- Closes the gap between the lid and the sample pan of a PCR cycler, so that room air doesn't bring moisture to a block held at 4 °C.
- Datum: the pan's centre; x across.
- Pan's mouth: 148 x 96 mm, widened to 160 mm over the middle 40 mm of each end, corners 2.5 mm.
- Seat round the mouth: flat, 4.8 mm wide, with a 1 mm step outside it.
- Lid's steel plate: stops 2.5 mm above the seat. It is flat to x ±79.5, then curves upward with a 4 mm radius.
- The seal stays on the lid and is squeezed afresh at each closing, by hand through a lever.
- A platen at 105 °C lies inside the ring. Surfaces are wiped with 70% ethanol.
- One per lid, 3,000 lids a year.

A flat ring follows the pan's mouth, so a steel-rule die can stamp it from sheet. Closed-cell silicone sponge withstands the 105 °C platen and ethanol, keeps damp air out and springs back after each run.

The sheet is 4 mm thick. The lid stops 2.5 mm above the seat, so the sponge gives way by 1.5 mm, or 38%. That leaves it room to make up for a seat or plate that isn't quite flat.

The ring is 4 mm wide all round. It fits the 4.8 mm seat with 0.8 mm to spare at the outer step, where the squeezed sponge can bulge.

The width matters most at the two finger recesses. There the ring lies from x 80 to 84, under the curved edge of the lid's plate. The plate has risen by the full 1.5 mm at x 82.6, so 2.6 mm of the width still touches. A ring 2 mm wide would be hard to handle and to glue.

Adhesive holds it to the lid, out of the way when a plate is loaded.

The part in CadQuery (millimetres):

```python
"""Cover seal."""

import cadquery as cq

SEAL_T = 4
PAN_W = 148
PAN_L = 96
FINGER_ROOM = (160, 40)


def pan_plan(grow=0):
    """The pan, with a recess for a finger at each end of the plate."""
    return (
        cq.Workplane("XY")
        .rect(PAN_W + 2 * grow, PAN_L + 2 * grow)
        .extrude(SEAL_T)
        .union(
            cq.Workplane("XY")
            .rect(*[size + 2 * grow for size in FINGER_ROOM])
            .extrude(SEAL_T)
        )
        .edges("|Z")
        .fillet(2.5)
    )


result = pan_plan(SEAL_T).cut(pan_plan())
```
